A slope mower needs a petrol tank that sits in a tray on its left side.

- Hold at least 14 litres.
- Room: 400 mm long, 200 mm deep and 250 mm high, on a flat floor with a flat wall behind. Only the filler may stand higher. Two M6 screws sit in the wall, 231 mm above the floor and 43 mm to each side of the tank's middle. Their heads stand out 3.3 mm, and a key must reach them from the outer side with the tank in place.
- Two straps, 25 mm wide and 292 mm apart, pass over the top and down the outer side.
- A bought filler neck, 56 mm outside, is fixed in a 44 mm mouth. Its vented cap ends 33 mm above the neck's seat, and should be no more than 305 mm above the floor.
- The fuel pick-up snaps into a rubber bushing made for a 14 mm hole in a 4 mm wall. It feeds a weighted hose that must reach all corners, since the machine works at 45°.
- Vibration, sun, petrol.
- 300 a year.

At 300 a year a blow mould is hard to pay for, so I choose rotational moulding in HDPE. It gives a closed, seamless tank from a cheap two-part mould, and asks for even walls and generous radii.

The body is 394 × 192 × 241 mm with 28 mm edges, over which the straps lie smoothly. With 4 mm walls it holds 15.7 litres. The wall also suits the pick-up's bushing.

The middle of the top is sunk 25 mm, which clears the wall's two screws and lets a key pass on each side of the neck. The filler's seat rises from there to 267 mm above the floor, so the cap ends at 300 mm. The mould parts through the neck. The mouth and the 14 mm hole, 97 mm along from it, are cut after moulding, which keeps their edges true.

The floor is flat from end to end. Even a shallow channel across the underside would leave a ridge inside. With one 12 mm high with 45° flanks, one flank would lie level on a 45° slope, so the hose's weight could stay behind it at the upper end while some 6 litres lay at the lower. With no walls inside either, the weighted hose can follow the fuel.

The model, in CadQuery:

```python
"""Fuel tank. The tray's floor is at z = 397 and its wall at y = 268. Holds 15.7 litres. Its floor is flat, so that the hose's weight follows the fuel. Its mouth and the pick-up's hole are cut after moulding, and a threaded neck is spin-welded into the mouth."""

import math
import cadquery as cq

TANK_L = 394
TANK_IN = 268
TANK_OUT = 460
TANK_Z = 397
TANK_TOP = 638
TANK_R = 28
TANK_WALL = 4
NECK_Y = 353
NECK_D = 56
NECK_SEAT = 664
PICKUP_X = 97
PICKUP_HOLE = 14


def holes(z, d, x, y, depth=24):
    """A cutter for an upright hole, centred on z."""
    return cq.Workplane("XY", origin=(x, y, z)).circle(d / 2).extrude(depth / 2, both=True)


def tank_body(inset=0.0):
    """The tank's outer shape, or its room; x from its middle, y from the machine's."""
    half, neck, floor = TANK_L / 2 - inset, NECK_D / 2 - inset, 613 - inset
    top = TANK_TOP - inset
    body = (
        cq.Workplane("XY")
        .box(2 * half, TANK_OUT - TANK_IN - 2 * inset, top - TANK_Z - inset, centered=(True, False, False))
        .translate((0, TANK_IN + inset, TANK_Z + inset))
        .edges()
        .fillet(TANK_R - inset)
    )

    wider = inset * math.tan(math.radians(27))
    brim, foot = 72 + wider + inset * 0.73, 54 + wider
    saddle = (
        cq.Workplane("XZ", origin=(0, NECK_Y, 0))
        .polyline([
            (-brim, TANK_TOP + 20),
            (-brim, TANK_TOP + 1),
            (-foot, floor),
            (foot, floor),
            (brim, TANK_TOP + 1),
            (brim, TANK_TOP + 20),
        ])
        .close()
        .extrude(200, both=True)
        .edges("<Z and |Y")
        .fillet(8 + inset)
    )

    def on_saddle_rim(edge):
        at = edge.Center()
        across = edge.BoundingBox().ylen > 60
        return abs(at.x) < 80 and at.z > floor - 1 and (not across or at.z > top - 0.1)

    body = body.cut(saddle).edges().filter(on_saddle_rim).fillet(6 - inset)

    spout = (
        cq.Workplane("XZ", origin=(0, NECK_Y, 0))
        .polyline([
            (0, 600),
            (42, 600),
            (42, floor),
            (neck + 4, floor),
            (neck + 3, NECK_SEAT - inset),
            (0, NECK_SEAT - inset),
        ])
        .close()
        .revolve(360, (0, 0, 0), (0, 1, 0))
        .edges("%CIRCLE")
        .edges(cq.selectors.RadiusNthSelector(1))
        .fillet(6 + inset)
        .edges(">Z")
        .fillet(5 - inset)
    )
    return body.union(spout)


tank = (
    tank_body()
    .cut(tank_body(TANK_WALL))
    .cut(holes(NECK_SEAT, 44, 0, NECK_Y, 14))
    .cut(holes(TANK_TOP, PICKUP_HOLE, -PICKUP_X, NECK_Y, 14))
)

result = tank
```
